Six of these cross the inside of a generator enclosure's roof, between skirts 2032 mm apart; the sheet's underside falls 20 mm from its crown to either skirt. Two of the six also carry a hot silencer, about 0.8 kN each, by M10 bolts in a flat strap face 108 mm below the crown, 640 mm to one side of the middle and 380 mm to the other. Any of them may have a fitter of 100 kg standing over it. The skirts are held by M8 bolts 80 mm below the crown: one on the bow's centreline at each end, except at the roof's joint, where there are two, 18 mm to either side of it. Production is 2400 a year.

Fitter and silencer together bend the bow by about 0.7 kN m at mid-span. An angle folded from 4 mm S235, 108 mm high with a lower flange 76 mm wide, has a section modulus of about 11,900 mm³, which would mean 60 MPa if it were held from bending sideways. The roof only rests on it, so it does bend sideways too, and its upper edge reaches about 76 MPa, a third of the steel's yield.

The web's upper edge is laser-cut to the roof's fall and supports the sheet right across. The flange gives the silencer's straps a flat seat, with two 11 mm holes.

At each end a tab 60 mm high is folded round to lie against the skirt. It has three M8 threads, 18 mm apart. The middle one fits the single hole that the skirts have at an ordinary bow, and the outer two serve the roof's joint. One bolt an end is too few under a fitter: the web that carries him stands 36 mm from the line through the two bolts, so his 1 kN turns the bow about them with 35 N m, and only friction resists. The skirts' designer is therefore asked for two 9 mm holes at every bow, 18 mm to either side of its centreline, so that the outer two threads serve all six. The skirts don't have these holes yet, and the bow must not be made before they are agreed. With all three threads and the strap holes in every piece, one part does for all six places, and nobody can fit the wrong one. It can still be fitted end for end, which puts the strap holes 260 mm out, so the two that carry the silencer must be turned the right way before they are bolted. The threads are masked when it is powder coated.

The part in FreeCAD (millimetres):

```python
"""Roof bow. The crown of the roof sheet's underside is at z = 3048, and y counts from the middle of the roof."""

from math import hypot
import FreeCAD as App
import Part
from FreeCAD import Vector


def about(middle, size):
    return middle - size / 2, middle + size / 2


def row(middle, pitch, count):
    return [middle + pitch * (i - (count - 1) / 2) for i in range(count)]


X, Y, Z = Vector(1, 0, 0), Vector(0, 1, 0), Vector(0, 0, 1)
SHEET = 2
BEND = {2: 2, 3: 3, 4: 4, 5: 5, 6: 8, 12: 20}  # thickness: inside radius
CLEAR = {4: 4.5, 4.8: 5.5, 5: 5.5, 6: 6.6, 6.3: 7, 8: 9, 10: 11, 12: 13.5, 16: 17.5, 20: 22}
HALF = 1016
EAVE_Z = 3030
RIDGE_Z = 3050
SPLICE_PITCH = 36
BOW_T = 4
BOW_W = 76
BOW_Z = 2940
BOW_BOLT_Z = 2968
SILENCER_Y = -130
SILENCER_W = 920
STRAP_T = 3


def round_edges(shape, middles, radius):
    """Fillet the edges that have these midpoints."""
    edges = [e for e in shape.Edges if any((e.CenterOfMass - m).Length < 0.01 for m in middles)]
    return shape.makeFillet(radius, edges)


def drill(spots, way, diameter, depth=8):
    """Holes from their seats, along way into the work."""
    return [Part.makeCylinder(diameter / 2, depth, spot, way) for spot in spots]


CAMBER = (RIDGE_Z - EAVE_Z) / (HALF + SHEET)


def ceiling(y):
    return RIDGE_Z - SHEET * hypot(1, CAMBER) - CAMBER * abs(y)


(back, front), end = about(0, BOW_W), HALF - 2 * BOW_T - 2
inside = BEND[BOW_T]
outside = inside + BOW_T

# Web, up to the cambered roof
corners = [
    (end, BOW_Z + 10),
    (end, ceiling(end)),
    (0, ceiling(0)),
    (-end, ceiling(end)),
    (-end, BOW_Z + 10),
    (end, BOW_Z + 10),
]
profile = Part.makePolygon([Vector(back, y, z) for y, z in corners])
web = Part.Face(profile).extrude(X * BOW_T)

# Bottom flange, folded from the web
flange = Part.makeBox(BOW_W, 2 * end, 20, Vector(back, -end, BOW_Z))
flange = flange.cut(Part.makeBox(BOW_W, 2 * end, 20, Vector(back + BOW_T, -end, BOW_Z + BOW_T)))
flange = round_edges(flange, [Vector(back, 0, BOW_Z)], outside)
flange = round_edges(flange, [Vector(back + BOW_T, 0, BOW_Z + BOW_T)], inside)

# End flanges, folded from the web
ends = Part.makeBox(BOW_W, 2 * HALF, 60, Vector(back, -HALF, BOW_Z + 10))
ends = ends.cut(Part.makeBox(BOW_W, 2 * (HALF - BOW_T), 60, Vector(back + BOW_T, -HALF + BOW_T, BOW_Z + 10)))
ends = round_edges(ends, [Vector(back, y, BOW_Z + 40) for y in (-HALF, HALF)], outside)
ends = round_edges(ends, [Vector(back + BOW_T, y, BOW_Z + 40) for y in (-HALF + BOW_T, HALF - BOW_T)], inside)

bow = web.multiFuse([flange, ends]).removeSplitter()

# Three M8 threads at each end for the skirts' bolts, and the strap bolts' holes in the bottom flange
holes = []
for side in (-1, 1):
    spots = [Vector(x, side * HALF, BOW_BOLT_Z) for x in row(0, SPLICE_PITCH / 2, 3)]
    holes += drill(spots, Y * -side, 8)
strap_bolts = [Vector(0, y, BOW_Z - STRAP_T) for y in about(SILENCER_Y, SILENCER_W + 100)]
holes += drill(strap_bolts, Z, CLEAR[10])

result = bow.cut(holes)
Part.show(result)
```
